Two parallel beams reach forward from a portal and hold a hanging robot between them. This is the one on the far side.

Datum: the front face of the front crossbeam, at its top.

1. The beam lies on two crossbeams and is never taken off them. Their top flanges run from 0 to 64 mm and from 256 to 320 mm behind the datum.
2. A packer 40 mm wide is fixed under it from 355 to 705 mm in front, flush with the beam's outer side. The robot hangs from that.
3. A gusset 8 mm thick supports it from below, from 0 to 190 mm in front. It is welded on, and tapers from 160 to 15 mm in depth.
4. Worst load: 2.8 kN down, centred 530 mm in front, with the robot stretched to this side.
5. Sag under that load below 0.2 mm where the load acts.
6. At most 250 mm of height above the crossbeams.
7. 300 a year.

Sag governs here, so the beam needs depth rather than thickness. A 160 x 64 x 6 mm channel with its web upright has a second moment of area of 6.18 million mm⁴. Leaving out the gusset, the part in front of the crossbeams bends by 2,800 × 530³ / (3 × 210,000 × 6.18 million) = 0.11 mm, at a stress of 19 MPa at the datum. The beam also bends between the crossbeams, whose webs are at their front edges, 256 mm apart, and this tips the front down. At full height that adds 2,800 × 530² × 256 / (3 × 210,000 × 6.18 million) = 0.05 mm, which makes 0.16 mm of bending. In so short and deep a beam shear counts too. The web's 960 mm² carry 2,800 N in front and 2,800 × 530 / 256 = 5,800 N between the crossbeams, which adds (2,800 + 5,800) × 530 / (80,000 × 960) = 0.06 mm. That makes 0.22 mm, so the gusset is needed. Halfway along the gusset, it and the beam together have 15 million mm⁴. With that over its length, the part in front bends by 2,800 × (530³ − 340³) / (3 × 210,000 × 15 million) + 2,800 × 340³ / (3 × 210,000 × 6.18 million) = 0.06 mm instead of 0.11 mm, and a beam of full height sags 0.17 mm in all. Mild steel S235 is ample, since a stronger grade would be no stiffer.

I prefer a channel to a box because its flat web stands over the packer and its open side leaves the welds within reach.

The beam runs from the rear crossbeam's back edge to the packer's front end, 1,025 mm, with its full 160 mm of height all the way. Bending falls away behind the front crossbeam, which invites a slanting cut at the rear end. But a cut at 60° from square, with full height only from 43 mm behind the datum, takes away too much: between the crossbeams the thinned end adds about 0.14 mm instead of 0.05 mm, so such a beam bends by 0.25 mm without the gusset and by 0.20 mm with it. Shear comes on top, so it is over the limit either way. The rear end is therefore cut square, and with the gusset the beam sags the 0.17 mm worked out above. Two saw cuts make the piece, and it needs no holes.

CAD program (OpenSCAD, mm):

```openscad
// Far cantilever. z runs forward along the beam, and its zero is 530 mm in front of the brief's datum.
// x points up from half the beam's height, and y from the web's outer face toward the other beam.

$fn = 96;

eps = 0.01;
portal_back = -850;
channel = [160, 64, 6];  // height, flange, wall
cantilever_end = 175;

module channel_section(height, flange, wall) {
    difference() {
        translate([-height / 2, 0])
            square([height, flange]);
        translate([wall - height / 2, wall])
            square([height - 2 * wall, flange - wall + eps]);
    }
}

module cantilever() {
    // square: a mitre would thin the beam between the crossbeams
    translate([0, 0, portal_back])
        linear_extrude(cantilever_end - portal_back)
            channel_section(channel[0], channel[1], channel[2]);
}

cantilever();
```
